- Job: end plate of a gear pump submerged in its tank. It closes the gear chamber, carries the rear bearings and takes the suction fitting.
- Datum: drive shaft axis on the gear side; x to the idler shaft at 25.5, y up, z outward.
- The body's gear pockets are 28.58 mm across, round both shaft axes. Its suction chamber is 10 mm wide and ends in a half round centred at (12.75, −19), so it reaches y = −24. Its pressure chamber is 6 mm wide and ends in a half round centred at (12.75, 23), so it reaches y = 26.
- Four M6 screws pass through to the parts in front, at (−8.75, ±23) and (34.25, ±23). Dowels of 4 mm stand at (1.75, −29) and (23.75, 29).
- Shafts of 10 mm enter by 12.5 mm, in bushes 12 mm outside and 12 long.
- Suction fitting: G1/4, from outside.
- Hardened gears run against it at 1,400 rpm; 90 bar.
- Tank wall: 59 mm from the drive shaft's axis.
- Yearly need: 1,200.

The gears' end faces rub here under 90 bar, so the plate is cast iron, milled from bar and lapped on the gear side. Bush and dowel holes come from one set-up, because both ends of each shaft must line up.

The bush seats are 13 mm deep, 1 mm more than the bushes. With 18 mm of thickness, 5 mm of floor is left behind them. A 3 mm hole in each floor lets leakage out into the tank; otherwise pressure would build up behind the shaft's end and push the shaft forward.

The G1/4 thread is 12.5 mm deep, and its core hole runs on through the plate into the suction chamber. The fitting needs no further duct.

A groove 2.5 mm wide and 1.35 deep holds one O-ring round both gears and both chambers. All screws stand outside it, so their holes need no seals. Two pockets 1 mm deep beside the mesh release oil caught between the teeth.

The part in OpenSCAD (millimetres):

```openscad
// Pump cover.

$fn = 96;

eps = 0.01;
BOTH = [-1, 1];
G14 = [13.16, 1.337];
M6_HOLE = 6.6;
G14_DEPTH = 12.5;
PRESSURE_UP = 23;
MODULE = 1.5;
TEETH = 17;
CENTRES = MODULE * TEETH;
MESH = CENTRES / 2;
PUMP_L = 69;
PUMP_H = 68;
PUMP_CORNER = 24;
PUMP_COVER_T = 18;
BUSH_D = 12;
BUSH_L = 12;
DOWEL_D = 4;
RELIEF_D = 6;
RELIEF_DEPTH = 1;
RELIEF_UP = 5.1;
PUMP_BOLTS = [for (s = BOTH) [MESH + s * 21.5, -s * 23]];
PUMP_SCREWS = [for (p = PUMP_BOLTS) [p[0], -p[1]]];
PUMP_DOWELS = [for (s = BOTH) [MESH + s * 11, s * 29]];
INLET = [MESH, -19];
RING_DEPTH = 1.35;
GROOVE_W = 2.5;

SHAFTS = [[0, 0], [CENTRES, 0]];
RELIEFS = [for (s = BOTH) [MESH, s * RELIEF_UP]]; // they let out the oil that is trapped between two pairs of teeth

// The diameter of the tapping drill.
function core(thread) = round((thread[0] - thread[1]) * 10) / 10;

// Blind holes with a flat floor, up from the face at z = 0.
module bore(points, d, depth) {
    for (p = points)
        translate([p[0], p[1], -eps])
            cylinder(d = d, h = depth + eps);
}

module through(points, d) {
    bore(points, d, PUMP_COVER_T + eps);
}

module lead_in(points, d) {
    for (p = points)
        translate([p[0], p[1], -eps])
            cylinder(r1 = d / 2 + 0.4 + eps, r2 = d / 2 - 0.4, h = 0.8 + eps);
}

// Round both gear pockets and both throats.
module pump_seal_line(grow) {
    wide = 17.3;
    narrow = 6.5;
    hull() {
        for (p = SHAFTS)
            translate(p) circle(wide + grow);
        for (s = BOTH)
            translate([MESH, s * PRESSURE_UP]) circle(narrow + grow);
    }
}

module pump_plate(thickness) {
    difference() {
        linear_extrude(thickness)
            translate([MESH, 0])
                offset(r = PUMP_CORNER)
                    square([PUMP_L - 2 * PUMP_CORNER, PUMP_H - 2 * PUMP_CORNER], center = true);

        // groove of the body seal
        translate([0, 0, -eps])
            linear_extrude(RING_DEPTH + eps)
                difference() {
                    pump_seal_line(GROOVE_W / 2);
                    pump_seal_line(-GROOVE_W / 2);
                }
    }
}

difference() {
    pump_plate(PUMP_COVER_T);

    // bush seats
    bore(SHAFTS, BUSH_D, BUSH_L + 1);
    lead_in(SHAFTS, BUSH_D);

    // leak oil to the tank
    through(SHAFTS, 3);

    // bolts and screws
    through(concat(PUMP_BOLTS, PUMP_SCREWS), M6_HOLE);

    // dowels
    through(PUMP_DOWELS, DOWEL_D);

    // reliefs
    bore(RELIEFS, RELIEF_D, RELIEF_DEPTH);

    // G1/4 port
    through([INLET], core(G14));
    translate([INLET[0], INLET[1], PUMP_COVER_T - G14_DEPTH])
        cylinder(d = G14[0], h = G14_DEPTH + eps);
}
```
